- Joins one end of a gantry's bridge to its linear guide and drive belt.
- Datum: the middle between two size 25 guide blocks, at their top faces. The blocks stand 55 mm each way along the rail, each with M6 threads on 35 x 35 mm.
- A toothed belt (30 mm wide, 8 mm pitch, 2.5 mm back, 3.4 mm teeth facing down) runs along the middle. The root of its teeth is 17.5 mm above the datum. Both belt ends are fixed here; pull 590 N.
- The bridge is a flat-bottomed tube, 60 mm along the rail, lying across the top. An end plate on it reaches down the slide's side.
- The bridge tilts along the rail with up to 430 N m.
- Dry hall; six a year.

The belt sets the thickness. Its tooth roots run 17.5 mm over the blocks and its back is 2.5 mm thick, so a 20 mm plate with a groove 2.5 mm deep puts the belt flush with the top. That holds only where slots take its teeth, so each belt end is cut off behind its sixth tooth, 50 mm from the middle. The bridge reaches only 30 mm from the middle and lies straight across the empty groove; a belt led through under it would stand 3.4 mm proud on its teeth.

At each end six slots, 8 mm apart, take the belt's teeth. 590 N comes to about 98 N a tooth, and M5 threads beside the groove hold a clamp over them.

The plate is 200 x 80 mm and covers both blocks. The tilting moment over 110 mm loads each block with 3.9 kN. Four M8 threads under the bridge are only 28 mm apart along the rail, so the moment goes mainly into the side face: two M10 threads, 110 mm apart and 16 mm deep. Both sides have them, so one piece fits left and right.

Block screws sit in counterbores 14 mm deep, clear of the bridge. It is milled from 6061-T6 plate.

CAD program (FreeCAD, mm):

```python
"""Y slide."""

import math
import FreeCAD as App
import Part
from FreeCAD import Vector

BELT_W = 30
BELT_T = 2.5
BELT_PITCH = 8
BELT_GROOVE = BELT_W + 1
TOOTH_GAP = 6
TOOTH_DEPTH = 3.4
SLIDE_L, SLIDE_W, SLIDE_T, SLIDE_BLOCKS = 200, 80, 20, 55
CLAMP_L = 28
CLAMP_SCREW = 24
CLAMP_TEETH, TOOTH_SLOT = [BELT_PITCH * (1 - k) for k in range(6)], BELT_W - 2  # from a clamp's screws, outward
BLOCKS = {25: (48, 84, 36, 35, 35), 20: (44, 77.5, 30, 32, 36)}
BRIDGE_SCREWS = [(x, y) for x in (-29, 29) for y in (-14, 14)]
BRIDGE_END_SCREWS = (-55, 55)
METRIC = {4: (0.7, 4.5, 7, 8), 5: (0.8, 5.5, 8.5, 10), 6: (1, 6.6, 10, 11), 8: (1.25, 9, 13, 15), 10: (1.5, 11, 16, 18)}
UP = (0, 0, 1)


def drill(shape, points, way, d, depth):
    return shape.cut([Part.makeCylinder(d / 2, depth, Vector(*p), -Vector(*way)) for p in points])


def tap(shape, points, way, m, depth):
    """A blind thread, with its core hole three pitches deeper."""
    pitch = METRIC[m][0]
    shape = drill(shape, points, way, m, depth)
    return drill(shape, points, way, m - pitch, depth + 3 * pitch)


def clearance(shape, points, way, m, depth, sunk=0):
    shape = drill(shape, points, way, METRIC[m][1], depth)
    if sunk:
        shape = drill(shape, points, way, METRIC[m][3], sunk)
    return shape


def plate(length, width, thickness, radius):
    """A plate centred about the Z axis, with rounded corners."""
    box = Part.makeBox(length, width, thickness, Vector(-length / 2, -width / 2, 0))
    corners = [e for e in box.Edges if e.BoundBox.ZLength > thickness / 2]
    return box.makeFillet(radius, corners)


def tooth_slots(shape, clamps, y, top):
    """Across the belt's groove: under each clamp, six teeth of the belt lie in them."""
    r = TOOTH_GAP / 2
    y0, y1 = y - TOOTH_SLOT / 2, y + TOOTH_SLOT / 2
    slots = []
    for x in tooth_places(clamps):
        a, b = Vector(x - r, y0, top), Vector(x + r, y0, top)
        c, d = Vector(x + r, y1, top), Vector(x - r, y1, top)
        outline = Part.Wire([
            Part.Arc(a, Vector(x, y0 - r, top), b).toShape(),
            Part.LineSegment(b, c).toShape(),
            Part.Arc(c, Vector(x, y1 + r, top), d).toShape(),
            Part.LineSegment(d, a).toShape(),
        ])
        slots.append(Part.Face(outline).extrude(Vector(0, 0, -BELT_T - TOOTH_DEPTH)))
    return shape.cut(slots)


def tooth_places(clamps):
    return sorted(x + math.copysign(1, x) * tooth for x in clamps for tooth in CLAMP_TEETH)


def block_holes(size):
    """Along and across the rail."""
    across, along = BLOCKS[size][3:]
    return [(i * along / 2, j * across / 2) for i in (-1, 1) for j in (-1, 1)]


Y_CLAMPS, SLIDE_SUNK = (-(SLIDE_L - CLAMP_L) / 2, (SLIDE_L - CLAMP_L) / 2), 14

part = plate(SLIDE_L, SLIDE_W, SLIDE_T, 4)
part = part.cut(Part.makeBox(SLIDE_L, BELT_GROOVE, BELT_T, Vector(-SLIDE_L / 2, -BELT_GROOVE / 2, SLIDE_T - BELT_T)))
part = clearance(part, [(s * SLIDE_BLOCKS + x, y, SLIDE_T) for s in (-1, 1) for x, y in block_holes(25)], UP, 6, SLIDE_T, SLIDE_SUNK)
part = tooth_slots(part, Y_CLAMPS, 0, SLIDE_T)
part = drill(part, [(x, s * CLAMP_SCREW, SLIDE_T) for x in Y_CLAMPS for s in (-1, 1)], UP, 5, SLIDE_T)
part = drill(part, [(y, x, SLIDE_T) for x, y in BRIDGE_SCREWS], UP, 8, SLIDE_T)
for s in (-1, 1):
    part = tap(part, [(x, s * SLIDE_W / 2, SLIDE_T / 2) for x in BRIDGE_END_SCREWS], (0, s, 0), 10, 16)

result = part.removeSplitter()
Part.show(result)
```
